Cover for the terminal enclosure of a 400 V motor, IP55, 3,000 a year. Heights count from the enclosure's underside.

The enclosure's rim is 108 mm along the motor and 130 across. Its plane is 41 mm high in the middle and falls by 9° across the motor, away from the cable entries. A flat rubber seal leaves a gap of 1.6 mm above the rim. M4 threads wait at 41 mm height on the centre line, 48 mm to each side of the middle, lengthwise.

Live studs reach up to 43 mm, the nearest to a screw 29 mm lengthwise and 10 mm across from the middle. Keep earthed metal at least 5.5 mm from them, and leave room for bent leads. The cover has to be earthed through its screws, survive a dropped tool, and offer a place for the connection label.

It has to be tough, earthed and tight, so it is die-cast A380 with 3 mm walls and a 2.5 mm roof. The die parts along the sloping rim, and the lid is used as cast; the rubber takes up what unevenness remains.

The top is 61 mm high. Its inner face is then at 58.5 mm, 15.5 mm above the studs, which leaves room for leads. Solid blocks around the two screws stop about 39 mm from the middle, so the nearest stud keeps more than the 5.5 mm of air.

The screw heads sit in pockets 8 mm deep, which shortens the screws and keeps the heads out of harm's way. Serrated washers under them bite through the paint and earth the lid. Along the rim a 2.5 mm thick lip stands out 1.5 mm and stiffens the edge between the screws. A raised field on top has a round seat for the label.

CAD program (build123d, mm):

```python
"""Lid."""

from math import radians, tan
from build123d import *

DRAFT = 2
CLEAR = {4: 5, 5: 5.5, 6: 6.6, 8: 9, 10: 11}
BOX_L = 108
BOX_W = 130
BOX_WALL = 3
BOX_H = 41
BOX_SLOPE = 9
LID_TOP = 61
RUBBER_GAP = 1.6
LID_SCREWS = 96
LID_SEAT = 53
KNOCKOUT_D = 16
KNOCKOUT_AT = (36, 46)
ENTRIES = (-12, 30)
CUT = Mode.SUBTRACT


def lean(height, angle=DRAFT):
    return abs(height) * tan(radians(angle))


def outline(points):
    with BuildSketch() as sketch:
        corners = [p[:2] for p in points]
        area = sum(a[0] * b[1] - a[1] * b[0] for a, b in zip(corners, corners[1:] + corners[:1]))
        Polygon(*(corners if area > 0 else corners[::-1]), align=None)
        for u, v, radius in (p for p in points if len(p) == 3):
            fillet(sketch.vertices().sort_by_distance((u, v, 0))[0], radius)
    return sketch.sketch


def revolved(points):
    with BuildPart() as body:
        with BuildSketch(Plane.XZ):
            add(outline(points))
        revolve(axis=Axis.Z)
    return body.part


def boss(d, root, tip, angle=DRAFT):
    """A drafted boss or core pin, d across at its tip."""
    return revolved([(0, root), (d / 2 + lean(tip - root, angle), root), (d / 2, tip), (0, tip)])


def prism(sketch, plane, height, angle=DRAFT):
    with BuildPart() as body:
        with BuildSketch(plane):
            add(sketch)
        extrude(amount=height)
        if angle:
            draft(body.faces().filter_by(plane, reverse=True), plane, angle)
    return body.part


def oblong(length, width, radius, at=(0, 0)):
    return outline([(at[0] + i * length / 2, at[1] + j * width / 2, radius) for i, j in ((-1, -1), (1, -1), (1, 1), (-1, 1))])


def facing_down(z):
    return Plane((0, 0, z), x_dir=(1, 0, 0), z_dir=(0, 0, -1))


BOX_RIM = Plane(Pos(0, 0, BOX_H) * Rot(-BOX_SLOPE, 0, 0))
LID_HOLES = [(side * LID_SCREWS / 2, 0, BOX_H) for side in (-1, 1)]

low, rim = BOX_H - 12, BOX_RIM.offset(RUBBER_GAP)
with BuildPart() as lip:
    add(prism(oblong(BOX_L + 3, BOX_W + 3, 8), Plane.XY.offset(low), LID_TOP - low))
    split(bisect_by=rim.offset(2.5), keep=Keep.BOTTOM)
with BuildPart() as hollow:
    add(prism(oblong(BOX_L - 2 * BOX_WALL, BOX_W - 2 * BOX_WALL, 4), Plane.XY.offset(low), LID_TOP - low - 2.5))
    for x, _, _ in LID_HOLES:
        add(prism(oblong(18, 18, 6, (x, 0)), facing_down(LID_TOP), LID_TOP - low), mode=CUT)
with BuildPart() as knockout:  # a round pad on the front wall; it runs down into the lip to leave the die
    (y, z), r = KNOCKOUT_AT, KNOCKOUT_D / 2
    with BuildSketch(Plane.YZ):
        add(outline([(y - r - 1, low), (y + r + 1, low), (y + r, z + r, r - 0.5), (y - r, z + r, r - 0.5)]))
    extrude(amount=-BOX_L)
    add(prism(oblong(BOX_L + 2, BOX_W, 7), Plane.XY.offset(low), LID_TOP - low), mode=Mode.INTERSECT)
with BuildPart() as lid:
    add(prism(oblong(BOX_L, BOX_W, 7), Plane.XY.offset(low), LID_TOP - low))
    fillet(lid.edges().group_by(Axis.Z)[-1], 2)
    add(lip.part)
    add(prism(oblong(72, 78, 6), Plane.XY.offset(LID_TOP), 1.2, 10))  # raised field with a round seat for the label
    add(boss(66, LID_TOP + 2, LID_TOP + 0.7, 10), mode=CUT)
    with BuildSketch(Plane.YZ.offset(ENTRIES[1])):  # swell over the gland
        add(outline([(3 - BOX_W / 2, LID_TOP - 1), (3.4 - BOX_W / 2, LID_TOP + 2.5, 1.5), (36 - BOX_W / 2, LID_TOP - 1)]))
    extrude(amount=10, both=True)
    add(knockout.part)
    add(hollow.part, mode=CUT)
    for x, _, _ in LID_HOLES:
        add(prism(oblong(22, 12, 5.5, (x * 1.11, 0)), facing_down(LID_TOP), LID_TOP - LID_SEAT), mode=CUT)
        add(boss(CLEAR[4], low, LID_SEAT, 1.5).moved(Pos(x, 0)), mode=CUT)
    split(bisect_by=rim)

result = lid.part
```
